A roughness probe reaches the floor of a deep groove on one upright, which holds a small ruby skid. Design that upright. Heights count from the groove floor, lengths from the probe's front.

- Upper end: held in a stainless steel slot 2.8 mm wide, open at the front and below, with its roof at 13.2 mm and its flanks ending at about 10 mm.
- Lower end: holds a ruby 2.8 mm long, 1.55 wide and 1.8 high, whose underside is at 0 and whose front end is flush with the probe's front.
- Behind it, a stylus 1 mm thick stands with its axis at 4.3 mm and swings up to 0.2 mm forward. The stylus holder's front face is at 3.3 mm, above 9.7 mm.
- The groove may be only 3.5 mm wide, and up to 1.9 degrees off the trace.
- Load: 0.4 N upward through the ruby, plus handling knocks.
- Quantity: 1,000 a year.

The working load is tiny: 0.4 N on 7.7 mm² is 0.05 MPa. Knocks and stiffness matter more, so I use most of the width that the groove allows. A section of 2.8 by 2.75 mm leaves 0.375 mm on each side for misalignment, and 0.05 mm in the slot for the braze. Behind it, the stylus keeps 0.8 mm at its full forward swing.

The upright is 12.3 mm tall, from the slot's roof down to 0.9 mm above the floor. A channel 1.6 mm wide and 0.9 mm deep runs through the foot, so half the ruby's height is held between steel cheeks and half stands out. The foot's long edges are chamfered 0.3 mm to help it into the groove.

It is a plain prism with one open channel, milled from stainless 303 bar, which suits brazing to a steel nose.

The part in build123d (millimetres):

```python
"""Skid leg, upright as in use.

The solid's origin is in the middle of its foot, 0.9 mm above the groove floor and 1.4 mm behind the probe's front.
SKID_Z, SLOT_ROOF and LEG_FOOT are heights from the axis of the probe's body, 15 mm above the floor.
"""

from build123d import *

BODY_D = 10
REACH = 10
BOND = 0.05
SKID_Z = -BODY_D / 2 - REACH
SLOT_W = 2.8
SLOT_ROOF = -1.8
LEG_L, LEG_W, LEG_FOOT, LEG_CHAMFER = 2.8, SLOT_W - BOND, -14.1, 0.3
SKID_W = 1.55
SKID_H = 1.8
LEG_H = SLOT_ROOF - LEG_FOOT
CHANNEL_W, CHANNEL_DEPTH = SKID_W + BOND, SKID_Z + SKID_H - LEG_FOOT
UP = (Align.CENTER, Align.CENTER, Align.MIN)

with BuildPart() as leg:
    Box(LEG_L, LEG_W, LEG_H, align=UP)
    chamfer(leg.edges().filter_by(Axis.X).group_by(Axis.Z)[0], LEG_CHAMFER)
    Box(LEG_L, CHANNEL_W, CHANNEL_DEPTH, align=UP, mode=Mode.SUBTRACT)

result = leg.part
```
